Two cylinders work side by side and share one supply hose. The block described here stands on the first cylinder's barrel, feeds it, and passes oil on to the second.

- Seat: a flat on the barrel, 57.5 mm from its axis and 51 mm long, with a 14 mm oil hole in its middle. The barrel's radius beside the flat is 60 mm.
- Supply: a G3/4 port that faces the barrel's closed end, along the rod.
- Onward: a G1/2 port that faces the other way.
- Both to ISO 1179-1, with sealing faces of 42 and 34 mm, and studs of 16 and 14 mm. The larger hexagon is 32 mm across flats and must turn freely above the barrel.
- 350 bar; 120 l/min in all.
- 150 a year.

Two ports that face opposite ways and one hole from below can all meet in the middle of one block, so no cross hole has to be drilled and plugged. The block is sawn from 50 mm square bar of S355, 50 mm high, then drilled, tapped and welded to the barrel.

Both ports lie 28 mm above the flat. The larger sealing face then ends 7 mm above it, and the hexagon's corners pass 7 mm over the barrel. The height leaves 1 mm above that sealing face.

The weld decides how high the ports lie. It must run all round to hold the oil, but at the ends of the flat the barrel stands 2.5 mm above it, which leaves 4.5 mm under the larger sealing face, enough for a 4 mm fillet. Ports at 24 mm and a block of 46 mm would still let the hexagon turn, but would leave only 0.5 mm there; the fillet would run into that face and foul the hexagon.

At 50 mm, the length gives each thread its full stud depth before the bores run into each other. A 14 mm way rises 32 mm from the seat to join them. The thinnest wall, above the G3/4 thread, is 8.8 mm. Taken as a thick ring from 13.2 to 22 mm in radius, it bears 35 MPa x (22² + 13.2²) / (22² - 13.2²) = 74 MPa at the thread, far below the 335 MPa at which S355 of this thickness yields.

The part in build123d (millimetres):

```python
"""Tee port block."""

import math
from build123d import *

G34 = dict(name="G3/4", d=26.441, pitch=1.814, drill=24.5, spot=42, stud=16, male=15, hex=9, af=32, bore=16, nut=21, ferrule=30, straight=62, elbow=39, leg=61)
G12 = dict(name="G1/2", d=20.955, pitch=1.814, drill=19, spot=34, stud=14, male=13, hex=8, af=27, bore=11, nut=18, ferrule=25, straight=54, elbow=32, leg=52)
PORT_SINK = 1  # depth of the spot face, where a port's face is not milled all over
PORT_WAY_D = 14
PORT_BLOCK = 50
PORT_LOW = 28  # leaves 4.5 for the weld between the barrel and the G3/4 port's spot face
LOW_BLOCK_H = 50
BOTTOM = (Align.CENTER, Align.CENTER, Align.MIN)
TOP = (Align.CENTER, Align.CENTER, Align.MAX)


def tan(angle):
    return math.tan(math.radians(angle))


def half_section(*points):
    """The (diameter, height) outline of a round piece, to be revolved about Z."""
    with BuildSketch(Plane.XZ) as sketch:
        with BuildLine():
            Polyline(*[(d / 2, z) for d, z in points], close=True)
        make_face()
    return sketch.sketch


def blind_hole(*steps, point=140):
    """A drilled hole down from z = 0, (diameter, depth) step by step, that ends in the drill's point."""
    points, z = [(0, 0)], 0
    for d, depth in steps:
        points += [(d, -z), (d, -depth)]
        z = depth
    with BuildPart() as hole:
        revolve(half_section(*points, (0, -z - steps[-1][0] / 2 / tan(point / 2))), Axis.Z)
    return hole.part


def port_depths(size):
    """Tapped and drilled, from the sealing face: the full thread is as long as the stud, and the tap's lead runs on beyond it."""
    return size["stud"] + 5, size["stud"] + 8


def port(size, *ways, sink=PORT_SINK):
    """An ISO 1179-1 port down from z = 0 with its spot face, and (diameter, depth) of the oil way behind it."""
    tapped, drilled = port_depths(size)
    with BuildPart() as hole:
        add(blind_hole((size["d"], sink + tapped), (size["drill"], sink + drilled)))
        if sink:
            Cylinder(size["spot"] / 2, sink, align=TOP)
        for way in ways:
            add(blind_hole(way))
    return hole.part


def facing(at, way, x=None):
    """The place at a point whose Z points that way."""
    return Plane(origin=at, x_dir=x, z_dir=way).location


def block_port(way, z, x=(0, 0, 1)):
    return facing((way[0] * PORT_BLOCK / 2, way[1] * PORT_BLOCK / 2, z), (*way, 0), x)


def cylinder_block(height, *ports):
    """Stands on the barrel's flat over its oil hole; X runs along the rod, and ports are (size, the way it faces, height)."""
    with BuildPart() as block:
        Box(PORT_BLOCK, PORT_BLOCK, height, align=BOTTOM)
        with Locations(facing((0, 0, 0), (0, 0, -1))):
            add(blind_hole((PORT_WAY_D, max(z for _, _, z in ports) + 4)), mode=Mode.SUBTRACT)
        for size, way, z in ports:
            with Locations(block_port(way, z)):
                add(port(size), mode=Mode.SUBTRACT)
    return block.part


CROSS_PORT = (G12, (1, 0), PORT_LOW)
TEE_PORTS = [CROSS_PORT, (G34, (-1, 0), PORT_LOW)]

result = cylinder_block(LOW_BLOCK_H, *TEE_PORTS)
```
